In a belt drive, idler arms swing on fixed 8 mm steel bars, and each idler must stay level with its own belt. This part keeps 15 mm between the flat face of one arm and the next arm, or the brace that ends the stack; the arms' eyes round the bar are 15 mm across, and belts run close beyond them. The stack has 0.4 mm of end float, so the part carries little more than the arms' own weight, and the arms turn against it only while belts are being set. The yearly need is 300.

With almost no load, this can be a plain PETG sleeve, printed upright and solid. Its length is the 15 mm gap itself. The stack's 0.4 mm float absorbs small errors in height, so the ends need no machining.

The bore is 8.2 mm, which drops over the bar by hand without reaming. An outside of 11 mm leaves a 1.4 mm wall and stays 2 mm inside the arms' eyes all round, so the sleeve never comes nearer to a belt than the arms do. The outer edges are chamfered by 0.5 mm, and a 10 mm face meets each arm.

The model, in build123d:

```python
"""Long spacer."""

from build123d import *

UP = (Align.CENTER, Align.CENTER, Align.MIN)
CUT = Mode.SUBTRACT
CENTRE = (0, 0)
LEVEL_STEP = 14
BAR_D = 8
BAR_SLIP = BAR_D + 0.2
COLLAR_D = 10
ARM_T, SPACER_D = 13, 11
LONG_SPACER = 2 * LEVEL_STEP - ARM_T


def rounds(places, d, z0, z1, mode=Mode.ADD):
    """Upright bosses, or with CUT holes, from z0 to z1."""
    with Locations(*[(x, y, z0) for x, y in places]):
        Cylinder(d / 2, z1 - z0, align=UP, mode=mode)


length = LONG_SPACER

with BuildPart() as ring:
    rounds([CENTRE], SPACER_D, 0, length)
    chamfer(ring.edges().filter_by(GeomType.CIRCLE), (SPACER_D - COLLAR_D) / 2)
    rounds([CENTRE], BAR_SLIP, 0, length, CUT)

result = ring.part
```
